- Joins a tie stud of an air cylinder to the customer's mounting screw on the same axis, and clamps the end cover. Eight per cylinder, 24,000 a year.
- Datum: the mounting face.
- Cover, aluminium: counterbore 13 mm across and 4.7 mm deep, then an 8.8 mm hole to 15 mm depth. Behind it the barrel has a 9 mm void.
- Stud: M6, its end 18 mm below the face. It needs 8 mm of thread.
- Mounting screw: M6, reaching up to 16 mm below the face, tightened to 6 N m, which pulls with about 5 kN.
- It must be tightened from the outside and stay below the face.
- Workshop air with oil mist.

Stud and mounting screw meet end to end, so this is a sleeve with one M6 thread for both. Eight millimetres of stud beyond the 18 mm mark sets the length: 26 mm, with the head 0.2 mm below the face.

The key has to go where the mounting screw enters. A hexagon of 6.1 mm takes a 6 mm key and still lets an M6 screw through. It is 4 mm deep in a 4.5 mm head, so it ends above the shank.

The shank is 8.5 mm, which leaves 28.5 mm2 round the thread: 175 MPa at 5 kN, against 640 MPa for class 8.8. The 12 mm head bears on 52 mm2 of aluminium, at 96 MPa if the stud is tightened to 5 kN.

At 24,000 a year a heading die pays. The blank is cold-headed from 23MnB4 with its socket, drilled, tapped, hardened and zinc plated. A 0.2 mm radius eases the neck.

The model, in FreeCAD:

```python
"""Corner screw. A sleeve nut of class 8.8: the tie stud takes its inner end, a mounting screw (6 N m) its outer end.

z = 0 is the underside of the head, 4.7 mm below the mounting face; z points outward, to that face.
"""

import math

import FreeCAD as App
import Part
from FreeCAD import Vector

MOUNT_D = 6
HEAD_D, HEAD_H, HEAD_EDGE = 12, 4.5, 0.6
SOCKET_AF, SOCKET_DEPTH, SOCKET_MOUTH = 6.1, 4, 7.2  # takes a 6 mm key
SHANK_D, SCREW_L, SHANK_EDGE, NECK_R = 8.5, 26, 0.4, 0.2


def turned(points):
    """Revolves an outline of (diameter, z) points about z."""
    outline = Part.makePolygon([Vector(d / 2, 0, z) for d, z in points + points[:1]])
    return Part.Face(outline).revolve(Vector(0, 0, 0), Vector(0, 0, 1), 360)


tip = HEAD_H - SCREW_L
screw = turned([(MOUNT_D, tip), (SHANK_D - 2 * SHANK_EDGE, tip), (SHANK_D, tip + SHANK_EDGE), (SHANK_D, 0), (HEAD_D, 0),
                (HEAD_D, HEAD_H - HEAD_EDGE), (HEAD_D - 2 * HEAD_EDGE, HEAD_H), (SOCKET_MOUTH, HEAD_H),
                (MOUNT_D, HEAD_H - (SOCKET_MOUTH - MOUNT_D) / 2)])
neck = [e for e in screw.Edges
        if isinstance(e.Curve, Part.Circle)
        and abs(e.Curve.Radius - SHANK_D / 2) < 1e-6
        and abs(e.Curve.Center.z) < 1e-6]
screw = screw.makeFillet(NECK_R, neck)

socket_r = SOCKET_AF / 2 / math.cos(math.pi / 6)
corners = [Vector(socket_r * math.cos(i * math.pi / 3), socket_r * math.sin(i * math.pi / 3), HEAD_H) for i in range(6)]
socket = Part.Face(Part.makePolygon(corners + corners[:1])).extrude(Vector(0, 0, -SOCKET_DEPTH))

result = screw.cut(socket)
Part.show(result)
```
